Seal the connector panel at the back of a robot's base against dust and splashes, some of them oily. The panel is a stiff, flat metal plate, 108 × 60 mm with 6 mm corners, and it bears on a milled aluminium face.

Taking the panel's lower left corner as datum, the opening in that face runs from 12 to 96 mm across and from 14 to 50 mm up, with 6 mm corners. Four M4 screws pass at 6 and 102 mm across, 8 and 52 mm up. The panel comes off now and then for service, and the seal should survive that. There is no pressure inside. We need 300 a year.

Both faces are flat and metal, so a flat sheet seal is enough. Oily splashes point to nitrile. I take 1 mm sheet, to be squeezed to 0.8: a fifth is enough to close on milled and sheet faces, and solid rubber of that thickness doesn't creep out far under the screws.

The outline follows the panel and the window follows the opening, which leaves a band at least 10 mm wide. The screw holes are 4.5 mm. They lie outside the window with at least 6 mm of rubber between, so water that follows a screw still meets a seal. At 300 a year the piece is laser-cut from sheet and needs no die.

The model, in build123d:

```python
"""Panel gasket, drawn flat with y up. The panel's lower left corner, the brief's datum, lies at x = -54, y = 8."""

import math
from dataclasses import dataclass
from functools import cache
from build123d import *

def polar(r, angle, about=(0, 0)):
    return about[0] + r * math.cos(math.radians(angle)), about[1] + r * math.sin(math.radians(angle))


def grid(du, dv, about=(0, 0)):
    return [(about[0] + a * du, about[1] + b * dv) for a, b in ((1, 1), (-1, 1), (-1, -1), (1, -1))]


def oblong(u0, v0, u1, v1, r):
    return [(u1 - r, v1 - r, r), (u0 + r, v1 - r, r), (u0 + r, v0 + r, r), (u1 - r, v0 + r, r)]


GASKET, GASKET_GAP = 1.0, 0.8  # rubber under metal plates, free and squeezed
PITCH = {2.5: 0.45, 3: 0.5, 4: 0.7, 5: 0.8, 6: 1.0, 8: 1.25}
CORE = {2.5: 2.05, 3: 2.5, 4: 3.3, 5: 4.2, 6: 5.0, 8: 6.8}
CLEAR = {2.5: 2.9, 3: 3.4, 4: 4.5, 5: 5.5, 6: 6.6, 8: 9.0}
SINK = {2.5: 5.0, 3: 6.5, 4: 8.0, 5: 10.0, 6: 12.0, 8: 19.0}
BASE_LEDGE = 21
BOX_BACK = 112
SHEET = 4.76
PANEL, PANEL_OPENING = oblong(-54, 8, 54, 68, 6), oblong(-42, BASE_LEDGE + 1, 42, 58, 6)


def sign(way):
    return 1 if way[0] == "+" else -1


def against(way):
    return ("-" if way[0] == "+" else "+") + way[1]


def spot(way, point, level):
    u, v = point[:2]
    return Vector({"X": (level, u, v), "Y": (u, level, v), "Z": (u, v, level)}[way[-1]])


def seat(way, level, point=(0, 0), angle=0):
    """A place on that face, with z along the way and x at the angle."""
    return Location(Plane(spot(way, point, level), spot(way, polar(1, angle), 0), spot(way, (0, 0), sign(way))))


def arcs(circles, inset=0):
    """For each circle: its centre and radius, and the angles at which the outline meets and leaves it."""
    circles = [(u, v, r - inset) for u, v, r in circles]
    leave = [math.degrees(math.atan2(b[1] - a[1], b[0] - a[0]) - math.acos((a[2] - b[2]) / math.dist(a[:2], b[:2])))
             for a, b in zip(circles, circles[1:] + circles[:1])]
    return [(c[:2], c[2], a, a + ((b - a) % 360 if c[2] >= 0 else -((a - b) % 360))) for c, a, b in zip(circles, leave[-1:] + leave, leave)]


def outline(circles, inset=0):
    with BuildSketch() as sketch:
        if len(circles) == 1:
            with Locations(circles[0][:2]):
                Circle(circles[0][2] - inset)
        else:
            corners = arcs(circles, inset)
            with BuildLine():
                for (centre, r, a, b), (next_centre, next_r, c, _) in zip(corners, corners[1:] + corners[:1]):
                    if r:
                        ThreePointArc(polar(r, a, centre), polar(r, (a + b) / 2, centre), polar(r, b, centre))
                    Line(polar(r, b, centre), polar(next_r, c, next_centre))
            make_face()
    face = sketch.face()
    return face if face.normal_at().Z > 0 else -face


def spun(profile):
    """A profile of (radius, z) revolved about z."""
    with BuildPart() as part:
        with BuildSketch(Plane.XZ):
            with BuildLine():
                Polyline(*profile, close=True)
            make_face()
        revolve(axis=Axis.Z)
    return part.part


@dataclass
class Holes:
    """kind: "drill", "flat" (a counterbore or spot face), "ream" or "tap" (drawn at the major diameter)."""
    way: str
    top: float
    floor: float
    points: list
    d: float
    kind: str = "drill"

    @property
    def drilled(self):
        """The level that the drill's full diameter reaches."""
        return self.floor - sign(self.way) * {"tap": 1.6 * PITCH.get(self.d, 0), "ream": 1}.get(self.kind, 0)

    @property
    def drill(self):
        return {"tap": CORE.get(self.d), "ream": round(self.d) - 0.2}.get(self.kind, self.d)

    def solids(self):
        r, small, deep, deeper = self.d / 2, self.drill / 2, abs(self.top - self.floor), abs(self.top - self.drilled)
        point = 0 if self.kind == "flat" else small * math.tan(math.radians(20))
        steps = [(r, -deep), (small, -deep), (small, -deeper)] if small < r else [(r, -deep)]
        hole = spun([(0, 0), (r, 0), *steps, (0, -deeper - point)])
        return [seat(self.way, self.top, p) * hole for p in self.points]


@dataclass
class Screws:
    """Socket screws that go in from the way: their heads bear at head, and the two pieces meet at joint."""
    way: str
    head: float
    joint: float
    points: list
    m: int
    long: int

    def clear(self, flip=False):
        past = sign(self.way)
        if flip:
            return Holes(against(self.way), self.joint, self.head + past, self.points, CLEAR[self.m])
        return Holes(self.way, self.head, self.joint - past, self.points, CLEAR[self.m])

    def sunk(self, top):
        return Holes(self.way, top, self.head, self.points, SINK[self.m], "flat")

    def tapped(self, through=0):
        """Blind, or through a wall of that thickness."""
        floor = self.joint - sign(self.way) * (through + 2.2 * PITCH[self.m]) if through else self.head - sign(self.way) * (self.long + 1.6 * PITCH[self.m])
        return Holes(self.way, self.joint, floor, self.points, self.m, "tap")


def machine(cuts):
    """Takes the machined features off the part that is being built."""
    add([solid for cut in cuts for solid in cut.solids()], mode=Mode.SUBTRACT)


PANEL_SCREWS = Screws("+Y", BOX_BACK + GASKET_GAP + SHEET, BOX_BACK, grid(48, 22, (0, 38)), 4, 12)


def sheet(face, thick, holes=(), cuts=()):
    with BuildPart() as part:
        with BuildSketch():
            add(face)
            for points, d in holes:
                with Locations(*points):
                    Circle(d / 2, mode=Mode.SUBTRACT)
        extrude(amount=thick)
        if cuts:
            machine(cuts)
    return part.part


@cache
def make_panel_gasket():
    return sheet(outline(PANEL) - outline(PANEL_OPENING), GASKET, [(PANEL_SCREWS.points, CLEAR[4])])


def point(at, *local):
    return [round(v, 3) for v in (at * Pos(*(local or (0, 0, 0)))).position]


result = make_panel_gasket()
```
